Left half of a triceratops head with its frill, 40 a year. It must go on sideways over a finished steel skull and meet the right half at the middle plane.

From a fixed point on the head's upright turning axis, in mm:
- Eyeball, 60 across: 116 ahead, 134 left, 279 up, with lid works behind it. Among them, 39 to 50 behind the eye's centre, a lever swings up to 21 above that centre and, as the eye shuts, 16 outward of it.
- Horn tube, 21.3 across: leaves the brow 12 behind, 143 left, 412 up, and runs 120 ahead and 75 outward for every 358 up.
- Brow plate, 8 thick: underside 306 up, reaching 148 left between 16 and 76 behind. It carries the horn tube's socket, whose top is 343 up.
- Jaw hinge: 400 ahead, 110 up; the jaw swings 35°.
- Support hoops: 311 and 471 ahead.
- Frill ribs, 20 mm tubes: under the frill at 8, 22, 37 and 52° from straight back, their middle lines 3 mm inside its underside. A 16 mm tube ties their ends.
- The frill's edge carries separate spikes, from 85 ahead, 400 left, 45 down to 932 behind, 80 left, 622 up.

The neck enters from below and behind, and the head turns 40° over it. Beak and nose horn are separate. Stretching hides, glued on at the throat and behind the jowl, close the gaps to jaw and neck. Outdoor use; visitors may touch it.

A soft, light shell suits a head that turns and may be touched, so I mould it in self-skinning foam. Parting the head at the middle plane lets each half go on sideways and leaves its inside open to the mould.

The face is about 36 mm thick. The frill tapers from 56 mm at its root to 36 mm at the rim, where it is drawn in by up to 26 mm between spikes. Its underside beds on the ribs. Their middle lines lie 3 mm inside the foam, so 13 mm of each 20 mm tube would run into a plain underside. A groove 22 mm wide and 14 mm deep therefore follows each rib, and one 18 mm wide the tube that ties their ends, all deeper wherever the steel runs deeper. That leaves 1 mm round the steel for its bends and the glue. The grooves are cut after moulding and are open below, so that the soft frill can be lifted over the steel as the half goes on. Where they run deep, strips of the cut foam are glued in below the steel.

The hollow behind the jowl widens downward and rearward to clear the neck through the turn. A rounded socket about the jaw's hinge does the same for the jaw. The eye's socket leaves 5 mm round the ball and opens behind for the lid works. Most of that opening reaches 9 mm outward of the eye's centre, but the lid's lever swings out to 11.3 + 4.5 = 15.8 mm as the eye shuts, and would run 6.8 mm into the foam. So the opening reaches 18 mm outward from 36 to 52 mm behind the eye's centre, between the centre's height and 22 mm above it, and clears the lever by 2.2 mm.

Beak and nose horn get plain seats. The horn tube's hole is 25 mm wide and runs through 67 mm of foam into the brow plate's pocket. It lies across the mould's pull, so it is drilled afterwards.

The model, in build123d:

```python
"""Left head skin."""

import math
import random
from bisect import bisect
from functools import cache
from itertools import accumulate, pairwise
from build123d import *
from build123d.topology.shape_core import SkipClean

JAW_PIVOT = (-400, 0, 110)  # in the head
EYE_AT = (-116, 134, 279)  # in the head
FACET = 24
COARSE = 110  # facets of the hidden rooms
GRAIN = 1.4  # how far single scales stand proud
HEAD_WALL = 36
SKULL = [
    (-826, 205, (5, 210), (8, 228), (8, 255), (5, 280), 292),
    (-803, 170, (20, 180), (34, 225), (28, 290), (15, 335), 352),
    (-750, 120, (46, 135), (76, 205), (60, 310), (32, 392), 424),
    (-680, 70, (80, 90), (120, 170), (88, 320), (48, 436), 478),
    (-590, -15, (105, 25), (154, 150), (114, 320), (64, 462), 516),
    (-490, -108, (112, -45), (174, 140), (126, 310), (70, 455), 515),
    (-400, -190, (135, -105), (188, 90), (134, 285), (74, 425), 475),
    (-300, -270, (165, -170), (218, 30), (142, 260), (88, 390), 432),
    (-200, -335, (185, -215), (246, 0), (158, 245), (112, 380), 418),
    (-100, -390, (185, -250), (254, 10), (176, 240), (138, 375), 412),
    (20, -400, (180, -250), (252, 40), (205, 235), (150, 368), 404),
    (150, -300, (160, -180), (232, 70), (196, 225), (125, 340), 388),
    (260, -100, (100, -30), (160, 110), (140, 220), (85, 305), 345),
]
NECK_ROOM = [(-238, 30, -145, -55, -100), (-200, 120, -262, 80, -105), (-120, 196, -360, 175, -110),
             (0, 250, -460, 235, -125), (180, 400, -600, 265, -150), (420, 620, -740, 285, -200)]
THROAT_LINE = [(-400, 112), (-320, -300)]  # where the chin's hide is glued to the head
MOUTH_LINE = [(-900, 212), (-812, 215), (-798, 252), (-760, 276), (-705, 254), (-660, 200), (-632, 160),
              (-610, 142), (-520, 138), (-425, 140), *THROAT_LINE, (-900, -300)]
JOWL_LINE = [(-175, -500), (-172, -300), (-165, -200), (-135, -110), (-100, -50), (-60, -20), (0, 90), (90, 230),
             (160, 325), (300, 325), (300, -500)]
BEAK_LINE = [(-900, 166), (-622, 166), (-658, 235), (-678, 330), (-662, 425), (-626, 476), (-636, 600), (-900, 600)]
JAW_SOCKET = [(0, 158), (100, 151), (170, 141), (215, 132), (230, 110)]
CHIN_BALL = (230, 152)  # the lower part of that socket: radius, half width
PALATE = [(-802, 12, 200, 272, 235), (-750, 54, 100, 305, 215), (-680, 94, 40, 305, 170), (-620, 88, 40, 290, 165),
          (-580, 66, 60, 262, 165), (-553, 22, 110, 215, 165)]
FRILL_RIM = [(-85, 400, -45), (5, 522, -50), (128, 604, 8), (250, 634, 76), (378, 638, 178), (502, 613, 268),
             (602, 578, 352), (707, 504, 440), (817, 386, 520), (882, 246, 582), (932, 80, 622)]
FRILL_ROOT = [(-190, 205, 20), (-175, 200, 70), (-150, 190, 115), (-120, 180, 160), (-80, 172, 200), (-40, 165, 240),
              (0, 150, 275), (30, 125, 310), (55, 95, 338), (70, 58, 358), (80, 20, 368)]
FRILL_SAG, SCALLOP = 76, 26
FRILL_THICK = (56, 36)  # at the root, at the rim
BROW_HORN = [(12, 143, 412, 78), (-8, 156, 490, 72), (-52, 184, 620, 61), (-108, 218, 770, 47),
             (-158, 252, 910, 32), (-184, 276, 1030, 16), (-191, 287, 1098, 4)]
HORN_COLLAR = [(25, 110, 215, 100), (22, 126, 300, 100), (17, 136, 365, 90), (14, 141, 395, 86), (12, 143, 412, 83)]
NOSE_HORN = [(480, -498, 118, 56), (520, -504, 98, 48), (555, -513, 76, 41), (595, -528, 47, 28), (625, -538, 21, 13), (634, -541, 7, 5)]
NOSE_SLOPE = -0.14  # of the seat that it stands on
EYE_R = 30
EYE_BAY = (20, 66)  # room for the lid's works ahead of and behind the eye
LEVER_BAY = (36, 52, 18, 22)  # room for the lid's lever, from the eye's centre: from and to behind it, outward, up
STEM_HOLE = (25, 130)
BROW_POCKET = ((5, 95), (-152, 1), (305, 350))  # for the brow plate
RIBS = {8: 324, 22: 324, 37: 324, 52: 296}  # frill ribs: degrees from the middle, height at the brow plate
RIB_D, RIB_SUNK = 20, 3  # their diameter, and how far their middle line lies in the frill
RIM_D, RIM_FANS = 16, ((0, 865), (15, 835), (30, 786), (45, 712), (56, 640))  # tube that ties them: diameter, and its corners in degrees and reach
RIM_FOOT, RIM_SLOPE = -73, 36.5  # that tube's plane: its height on the turning axis, degrees
GROOVE_PLAY, GROOVE_OPEN = 1, 50  # room round the steel, and how far below its middle line a groove is cut open
HEAD_MARKS = [
    (30, -15, (-430, -150, 235), (-370, -175, 180), (-330, -200, 110), (-285, -220, 35), (-240, -232, -45), (-170, -245, -70)),
    (75, 16, (-270, -170, 205), (-200, -240, 20)),  # cheek bone
    (150, 24, (-360, -175, -40)),  # jowl
    (34, -14, (-500, -75, -55), (-445, -85, -110), (-355, -115, -170), (-260, -160, -205), (-190, -215, -160)),
    (28, -10, (-470, -25, -115), (-405, -30, -180), (-290, -60, -260), (-170, -80, -330)),
    (55, -22, (-420, -180, 85), (-540, -120, 10)), (45, -12, (-600, -150, 138), (-400, -185, 145)),  # lips
    (48, 20, (-225, -135, 318), (-150, -145, 345), (-75, -165, 338), (-45, -180, 295)),  # brow
    (62, -14, (-130, -160, 277)), (24, -6, (-200, -160, 250), (-130, -180, 215), (-50, -195, 230)),
    (24, -17, (-590, -90, 405)), (95, -10, (-570, -100, 370)), (50, 7, (-590, -90, 405)),  # nostril
    (110, 20, (-70, -235, 110), (-10, -205, 225), (70, -170, 300)),  # where the frill spreads from the face
    (20, -6, (-755, -35, 370), (-705, -48, 420), (-665, -55, 440)),  # groove of the beak
    (20, -7, (-608, -148, 172), (-642, -128, 238), (-662, -92, 330), (-646, -62, 420)),  # where the hide rises behind the beak
]
FRILL_MARKS = [
    (36, -9, (120, -315, 265), (305, -395, 315), (555, -450, 415)), (36, -9, (140, -200, 325), (330, -210, 385), (565, -225, 470)),
    (28, -6, (-50, -225, 230), (30, -330, 190)), (90, 10, (420, 0, 420), (620, 0, 490), (850, 0, 610)),
]


def plus(a, b, k=1):
    return tuple(u + k * v for u, v in zip(a, b))


def mix(a, b, t):
    return tuple(u + t * (v - u) for u, v in zip(a, b))


def dot(a, b):
    return sum(u * v for u, v in zip(a, b))


def cross(a, b):
    return (a[1] * b[2] - a[2] * b[1], a[2] * b[0] - a[0] * b[2], a[0] * b[1] - a[1] * b[0])


def unit(a):
    size = math.hypot(*a)
    return tuple(u / size for u in a)


def polar(radius, degrees):
    return (radius * math.cos(math.radians(degrees)), radius * math.sin(math.radians(degrees)))


def other_side(p):
    return (p[0], -p[1], p[2])


def smooth(points, closed=False, steps=12):
    """A fair curve through the points, as steps points for each span."""
    run = [points[-1], *points, *points[:2]] if closed else list(points)
    spans = [math.dist(a, b) for a, b in pairwise(run)]
    rates = [unit(plus(b, a, -1)) for a, b in pairwise(run)]
    slopes = [rates[0], *(mix(a, b, g / (g + h)) for (a, b), (g, h) in zip(pairwise(rates), pairwise(spans))), rates[-1]]
    curve = []
    for k in range(closed, len(spans) - closed):
        for t in (i / steps for i in range(steps)):
            ease, out, back = t * t * (3 - 2 * t), t * (1 - t) ** 2 * spans[k], t * t * (t - 1) * spans[k]
            curve.append(tuple(a + ease * (b - a) + out * p + back * q for a, b, p, q in zip(run[k], run[k + 1], slopes[k], slopes[k + 1])))
    return curve + [tuple(run[-1 - closed])]


def between(points, places, place):
    k = min(bisect(places, place), len(places) - 1)
    return mix(points[k - 1], points[k], (place - places[k - 1]) / (places[k] - places[k - 1]))


def spaced(curve, pitch, staggered=False, measure=math.dist):
    """Points at an even pitch along a curve, with both its ends."""
    run = [0, *accumulate(measure(a, b) for a, b in pairwise(curve))]
    count = max(round(run[-1] / pitch), 4)
    stops = [run[-1] * (i - staggered / 2) / count for i in range(1, count + staggered)]
    return [curve[0], *(between(curve, run, s) for s in stops), curve[-1]]


def stitched(a, b):
    """The triangles between two rows of points."""
    i, j, facets = 0, 0, []
    while i < len(a) - 1 or j < len(b) - 1:
        if j == len(b) - 1 or i < len(a) - 1 and math.dist(a[i + 1], b[j]) < math.dist(a[i], b[j + 1]):
            facets.append((a[i], a[i + 1], b[j]))
            i += 1
        else:
            facets.append((a[i], b[j + 1], b[j]))
            j += 1
    return facets


def relief(point, normal, marks):
    """Where the marks move a point of the surface; a groove also draws its flanks together."""
    moved = point
    for width, height, path, middle, reach in marks:
        if math.dist(point, middle) > reach:
            continue
        ways = []
        for a, b in pairwise(path):
            along = plus(b, a, -1)
            t = min(max(dot(plus(point, a, -1), along) / (dot(along, along) or 1), 0), 1)
            ways.append(plus(mix(a, b, t), point, -1))
        way = min(ways, key=lambda w: dot(w, w))
        depth = dot(way, normal)
        aside = plus(way, normal, -depth)
        near = 1 - math.hypot(*aside, max(abs(depth) - 30, 0)) / width
        if near > 0:
            bell = near * near * (3 - 2 * near)
            moved = plus(plus(moved, normal, height * bell), aside, 0.55 * bell * (height < 0 and width < 40))
    return moved


def ring_of(row):
    return list(zip(row[::3], row[1::3], row[2::3]))


def rings_of(net, facet, span=None):
    """Rings through a net, a facet's height apart; span (axis, from, to) keeps only those that lie between two places."""
    rows = smooth([sum(r, ()) for r in net])
    if span:
        places = [sum(row[span[0]::3]) / len(net[0]) for row in rows]
        stops = [max(span[1], places[0]), *(s for s in places[1:-1] if span[1] + 1 < s < span[2] - 1), min(span[2], places[-1])]
        rows = [between(rows, places, s) for s in stops]
    return [ring_of(row) for row in spaced(rows, 0.9 * facet, measure=lambda a, b: sum(map(math.dist, ring_of(a), ring_of(b))) / len(net[0]))]


def normals_of(facets, outward=1):
    normals = {}
    for a, b, c in facets:
        for p in (a, b, c):
            normals[p] = plus(normals.get(p, (0, 0, 0)), cross(plus(b, a, -1), plus(c, a, -1)), outward)
    return {p: unit(normal) for p, normal in normals.items()}


def with_reach(marks):
    return [(w, h, path * 2 if len(path) == 1 else path, m, max(math.dist(p, m) for p in path) + w + 30)
            for w, h, *path in marks for m in [mix(path[0], path[-1], 0.5)]]


def facets_of(net, facet=FACET, marks=(), sink=0, grain=0, back=1, span=None):
    """The closed, faceted surface through a net of rings. Each ring is two arcs, split at its first and middle point.
    sink moves the surface inward; back makes the second arc's facets larger, or with 0 leaves a half, flat on y = 0."""
    rings, fronts, backs = rings_of(net, facet, span), [], []
    for k, ring in enumerate(rings):
        curve = smooth(ring, closed=True, steps=6)
        middle, staggered = len(curve) // 2, k % 2 == 1 and k < len(rings) - 1
        fronts.append(spaced(curve[:middle + 1], facet, staggered))
        backs.append(spaced(curve[middle:], facet * back, staggered) if back else [curve[middle], curve[0]])
    front, rear = ([f for a, b in pairwise(arcs) for f in stitched(a, b)] for arcs in (fronts, backs))
    lids = []
    for a, b in ((fronts[0][::-1], backs[0]), (fronts[-1], backs[-1][::-1])):
        if back == 1:
            lids += stitched(a + b[-2::-1], [mix(a[len(a) // 2], b[len(b) // 2], 0.5)])
        else:
            lids += [(a[0], a[1], b[1]), *stitched(a[1:-1], b[1:-1]), (a[-2], a[-1], b[-2])] if back else stitched(a[1:], a[:1])
    outward = 1 if sum(dot(a, cross(b, c)) for a, b, c in front + rear + lids) > 0 else -1
    ends = {p: unit(cross(plus(a[len(a) // 2], a[0], -1), plus(a[-1], a[0], -1)))
            for a, b in ((fronts[0], backs[0]), (fronts[-1], backs[-1])) for p in a + b}
    scatter, marks, moved = random.Random(1), with_reach(marks), {}
    for p, normal in normals_of(front + rear * bool(back), outward).items():
        q = plus(relief(p, normal, marks), normal, scatter.uniform(-grain, grain) * (p not in ends) - sink)
        if p in ends:
            q = plus(q, ends[p], -dot(plus(q, p, -1), ends[p]))
        moved[p] = q if back else (q[0], 0 if abs(p[1]) < 1e-6 else min(q[1], p[1] / 2), q[2])
    return [[moved.get(p, p) for p in f[::outward]] for f in front + rear + lids]


def solid_of(facets):
    return Solid(Shell([Face(Wire.make_polygon(f)) for f in facets]))


def carved(net, facet=COARSE, **how):
    return solid_of(facets_of(net, facet, **how))


def skinned(rings):
    """The solid straight through convex rings of as many points each."""
    walls = [f for a, b in pairwise(rings) for i in range(len(a)) for f in ((a[i - 1], a[i], b[i]), (a[i - 1], b[i], b[i - 1]))]
    return solid_of(walls + stitched(rings[0][:0:-1], rings[0][:1]) + stitched(rings[-1][1:], rings[-1][:1]))


def ball(centre, radius, half, axis, count=40, rows=16):
    """A faceted ball about the y (1) or z (2) axis: half is its half length along that axis."""
    rings = [[(*polar(radius * r, 360 * i / count + 2), half * h) for i in range(count)]
             for r, h in (polar(1, 170 * k / rows - 85) for k in range(rows + 1))]
    return skinned([[plus(centre, p if axis == 2 else (p[0], p[2], p[1])) for p in ring] for ring in rings])


def slab(outline, half=1000, plane=Plane.XZ):
    """An outline drawn on a plane, and run out to both sides."""
    with BuildPart() as part:
        with BuildSketch(plane):
            Polygon(*outline, align=None)
        extrude(amount=half, both=True)
    return part.part


def block(x, y, z):
    return Solid.make_box(x[1] - x[0], y[1] - y[0], z[1] - z[0], Plane((x[0], y[0], z[0])))


def shaped(body, *more, within=(), less=()):
    """Bodies joined, trimmed to others and hollowed by others; crumbs that fall off are left out."""
    def largest(result):
        solids = result.solids()
        return solids[0] if len(solids) == 1 else max(solids, key=lambda solid: solid.volume)

    with SkipClean():
        if more:
            body = largest(body.fuse(*more))
        for other in within:
            body = largest(body.cut(block(FAR, FAR, FAR).cut(other)))
        if less:
            body = largest(body.cut(*less))
    return body


def landing(facets, start, way):
    """Where a line from start first meets a faceted surface, and the surface's normal there."""
    hits = []
    for facet in facets:
        a, b, c = (plus(p, start, -1) for p in facet)
        sides = [dot(cross(p, q), way) for p, q in ((a, b), (b, c), (c, a))]
        if min(sides) >= 0 < max(sides) or max(sides) <= 0 > min(sides):
            normal = unit(cross(plus(b, a, -1), plus(c, a, -1)))
            hits.append((dot(a, normal) / dot(way, normal), normal))
    reach, normal = min(hit for hit in hits if hit[0] > 0)
    return plus(start, way, reach), normal


def upright(x, half, low, high, widest=None, full=2.2):
    """A ring across x, from the top down the left side."""
    widest = (low + high) / 2 if widest is None else widest
    turns = [[math.copysign(abs(round(v, 9)) ** (2 / full), v) for v in polar(1, a)] for a in range(0, 360, 30)]
    return [(x, -half * s, widest + c * (high - widest if c > 0 else widest - low)) for c, s in turns]


def level(z, x, y, half_length, half_width):
    return [(x + half_length * c, y + half_width * s, z) for c, s in (polar(1, a) for a in range(0, 360, 30))]


def profiled(x, low, *rest):
    """A ring across x through a row's points, the same on both sides."""
    *side, high = rest
    return [(x, 0, high), *((x, -y, z) for y, z in side[::-1]), (x, 0, low), *((x, y, z) for y, z in side)]


def both_sides(marks):
    return [*marks, *((w, h, *map(other_side, path)) for w, h, *path in marks if any(p[1] for p in path))]


FAR = (-4000, 4000)


@cache
def head_facets(part):
    net = [profiled(*row) for row in SKULL]
    if part == "room":
        return facets_of(net, COARSE - 50, [m for m in both_sides(HEAD_MARKS) if m[0] > 50], sink=HEAD_WALL, span=(0, SKULL[4][0], FAR[1]))
    if part == "beak":
        return facets_of(net, FACET - 6, both_sides(HEAD_MARKS[-1:]), sink=-2, span=(0, FAR[0], SKULL[4][0]))
    return facets_of(net, FACET - 7, HEAD_MARKS, grain=0.7 * GRAIN, back=0, span=(0, SKULL[3][0] - 20, SKULL[-2][0]))


def frill_ring(t):
    """The frill's upper and lower arc at a fraction t of the way from root to rim."""
    right = [plus(mix(a, b, t), (0, 0, -1), FRILL_SAG * 4 * t * (1 - t) * (k / 10 - 0.15)) for k, (a, b) in enumerate(zip(FRILL_ROOT, FRILL_RIM))]
    arc = [plus(right[0], plus(right[0], right[1], -1), 0.4), *right]
    arc += [other_side(p) for p in arc[::-1]]
    spans = [plus(b, a, -1) for a, b in zip(FRILL_ROOT, FRILL_RIM)]
    spans = [spans[0], *spans, *map(other_side, spans[::-1]), other_side(spans[0])]
    half = (FRILL_THICK[0] + t * (FRILL_THICK[1] - FRILL_THICK[0])) / 2
    ups = [unit(cross(plus(arc[min(k + 1, len(arc) - 1)], arc[max(k - 1, 0)], -1), span)) for k, span in enumerate(spans)]
    upper, lower = ([plus(p, up, way * half) for p, up in zip(arc[1:-1], ups[1:-1])] for way in (1, -1))
    return [arc[0], *upper, arc[-1], *lower[::-1]]


@cache
def frill_facets():
    net = [frill_ring(k / 4) for k in range(5)]
    ribs = [(60, 7, mix(net[2][k], net[3][k], 0.5), net[3][k], net[4][k]) for k in range(1, 2 * len(FRILL_RIM) + 1)]
    facets = facets_of(net, FACET - 2, ribs + both_sides(FRILL_MARKS), grain=GRAIN, back=3)
    moved = {p: scalloped(p) for p in {p for f in facets for p in f}}
    return [[moved[p] for p in f] for f in facets]


def scalloped(p):
    """Draws the frill's rim in between the spikes."""
    rim = [*FRILL_RIM, other_side(FRILL_RIM[-1])]
    for a, b, root in zip(rim, rim[1:], FRILL_ROOT):
        a, b, root = (other_side(q) if p[1] < 0 else q for q in (a, b, root))
        inward, off = unit(plus(root, mix(a, b, 0.5), -1)), plus(p, mix(a, b, 0.5), -1)
        aside = dot(off, plus(b, a, -1)) / math.dist(a, b) ** 2
        if abs(aside) < 0.5 and math.hypot(*off) < 160:
            return plus(p, inward, SCALLOP * math.cos(math.pi * aside) ** 2 * (1 - math.hypot(*off) / 160))
    return p


def horn_net(rows, side):
    return [level(z, x, side * y, r * 1.08, r * 0.95) for x, y, z, r in rows]


def rim_line():
    """The right half of the tube that ties the frill ribs, from the middle outward."""
    return [(x, y, RIM_FOOT + x * math.tan(math.radians(RIM_SLOPE))) for x, y in (polar(reach, fan) for fan, reach in RIM_FANS)]


def rib_line(fan, root):
    """The middle line of a right frill rib, from the brow plate out under the frill to the tube that ties it."""
    c, s = polar(1, fan)
    sides = [(a, b, c * a[1] - s * a[0], c * b[1] - s * b[0]) for a, b in pairwise(rim_line())]
    end = next(mix(a, b, u / (u - v)) for a, b, u, v in sides if u < 0 < v)
    spots = [polar(round(math.hypot(*end[:2]) * t), fan) for t in (0.39, 0.61, 0.8)]
    under = [(*p, round(landing(frill_facets(), (*p, -200), (0, 0, 1))[0][2]) + RIB_SUNK) for p in spots]
    return [(*polar(85, fan), root), (*polar(168, fan), root), *under, end]


def groove(line, d):
    """Room for a tube along a line, open below."""
    rings, half = [], d / 2 + GROOVE_PLAY
    for k, p in enumerate(line):
        x, y, _ = unit(plus(line[min(k + 1, len(line) - 1)], line[max(k - 1, 0)], -1))
        flat = math.hypot(x, y)
        rings.append([plus(p, (side * half * y / flat, -side * half * x / flat, h))
                      for side, h in ((1, half / flat), (-1, half / flat), (-1, -GROOVE_OPEN), (1, -GROOVE_OPEN))])
    return skinned(rings)


def frill_grooves():
    """For the left ribs and the tube that ties them, which is bent round at the middle plane."""
    rim = rim_line()
    bend = mix(rim[0], rim[1], 0.04)
    tie = [bend, *map(other_side, (bend, *rim[1:-1], mix(rim[-2], rim[-1], 1.05)))]
    return [groove(tie, RIM_D), *(groove([other_side(p) for p in rib_line(fan, root)], RIB_D) for fan, root in RIBS.items())]


def jaw_socket():
    rows = [(r or 10, -half) for r, half in JAW_SOCKET] + [(r or 10, half) for r, half in JAW_SOCKET[::-1]]
    rings = [[plus(JAW_PIVOT, (c, y, s)) for c, s in (polar(r, a) for a in range(3, 363, 12))] for r, y in rows]
    return shaped(skinned(rings), within=[slab([plus(JAW_PIVOT[::2], p) for p in ((-260, -10), (50, -10), (50, 55), (-175, 142), (-260, 142))])])


@cache
def palate_body():
    return carved([upright(*row) for row in PALATE], FACET)


@cache
def left_head_moulding():
    eye, seat = other_side(EYE_AT), NOSE_HORN[0]
    frill = shaped(solid_of(frill_facets()), less=[block(FAR, (0, FAR[1]), FAR)])
    face = shaped(solid_of(head_facets("face")), less=[slab(JOWL_LINE)])
    return shaped(face, frill, carved(horn_net(HORN_COLLAR, -1), FACET - 6, grain=2 * GRAIN), less=[
        solid_of(head_facets("room")), carved([upright(*row) for row in NECK_ROOM], COARSE - 40),
        slab(MOUTH_LINE), slab(BEAK_LINE, 900), jaw_socket(), ball(JAW_PIVOT, *CHIN_BALL, 1, 30, 10), palate_body(),
        ball(eye, EYE_R + 5, EYE_R + 5, 1, 20, 10),
        block((eye[0] - EYE_BAY[0], eye[0] + EYE_BAY[1]), (eye[1] - 9, 1), (eye[2] - EYE_R - 8, eye[2] + EYE_R + 8)),
        block((eye[0] + LEVER_BAY[0], eye[0] + LEVER_BAY[1]), (eye[1] - LEVER_BAY[2], eye[1]), (eye[2], eye[2] + LEVER_BAY[3])),
        slab([(seat[1] + dx, seat[0] + NOSE_SLOPE * dx + dz) for dx, dz in ((-150, 0), (150, 0), (150, 200), (-150, 200))]), block(*BROW_POCKET)])


@cache
def make_left_head_skin():
    """The hole for the horn's stem and the frill's grooves lie across the mould's pull, and are cut afterwards."""
    d, depth = STEM_HOLE
    return shaped(left_head_moulding(), less=[Solid.make_cylinder(d / 2, 2 * depth, Plane(horn_root(-1), z_dir=horn_way(-1)).offset(-depth)), *frill_grooves()])


def horn_root(side):
    x, y, z, _ = BROW_HORN[0]
    return (x, side * y, z)


def horn_way(side):
    x, y, z, _ = BROW_HORN[3]
    return unit(plus((x, side * y, z), horn_root(side), -1))


result = make_left_head_skin()
```
